- What it does: hangs the housing of a hydraulic swivel in a grapple's turning frame and drags it round. It must not force the housing sideways, since guide rings already centre it on a fixed spool.
- Datum: the turning axis and the frame's flat seat.
- Housing: a 125 mm neck rises from a 184 mm shoulder level with the seat. Six M10 threads lie in the shoulder on a 75 mm radius, 60 degrees apart, the first 3 degrees short of a frame bush.
- Frame: a 200 mm hole in the seat. Four bolted bushes, 24 mm outside, with 36 mm heads that keep this piece from lifting off, stand on a 118 mm radius; their length will suit this piece.
- It should lift out through a ring of 290 mm bore.
- Load: about 75 kg hanging, and up to 300 N m of seal drag either way.
- Greasy and sheltered. 40 a year.

The piece must carry weight and torque yet leave the housing free sideways. A flat ring does the first fully and the second only in part. It is screwed to the housing's shoulder and simply rests on the rim of the frame's hole.

Its four outer holes are 27 mm over 24 mm bushes, so it can shift 1.5 mm any way before it touches. Tight bolts there would set the frame's errors against the guide rings. If the float leaves one bush to take all the drag, 300 N m at 118 mm is 2.5 kN. On 24 × 7.9 mm of edge that is 13 MPa, so S355 of 7.9 mm is ample. The same 2.5 kN then pushes the housing sideways: the float spares the guide rings the frame's errors, but not this push. Even if one of them took it all, 15 mm wide on the 90 mm spool, it would bear 1.9 MPa, which is light for bronze-filled PTFE. Still, the brief wants no sideways force, and here the piece misses it. To end the push, the drag must pass to the frame through a loose ring with crossed slots, as in an Oldham coupling.

The outside is 280 mm, which passes the 290 mm bore and leaves 8.5 mm of metal beyond the bush holes. The middle is cut 125.6 mm for the neck. Laser cutting makes the whole shape, and paint finishes it.

The model, in CadQuery:

```python
"""Swivel carrier. The torque arm: it hangs the housing in the frame and turns it, and floats under four bushes, so that the guide rings alone centre it on the spool."""

import math
import cadquery as cq

T8 = 7.94


def polar(r, angle):
    return r * math.cos(math.radians(angle)), r * math.sin(math.radians(angle))


def circle_of(count, r, first=0):
    return [polar(r, first + 360 * k / count) for k in range(count)]


HOUSING_NECK = 125
CARRIER_D, CARRIER_BOLTS, CARRIER_SCREWS = 280, circle_of(4, 118, 45), circle_of(6, 75, 42)
CARRIER_BUSH_D = 24
CARRIER_FLOAT = 1.5

t = T8

plate = (
    cq.Workplane("XY")
    .circle(CARRIER_D / 2)
    .circle((HOUSING_NECK + 0.6) / 2)
    .extrude(t)
)
bush_holes = (
    cq.Workplane("XY")
    .pushPoints(CARRIER_BOLTS)
    .circle(CARRIER_BUSH_D / 2 + CARRIER_FLOAT)
    .extrude(t)
)
screw_holes = cq.Workplane("XY").pushPoints(CARRIER_SCREWS).circle(5.5).extrude(t)

result = plate.cut(bush_holes).cut(screw_holes)
```
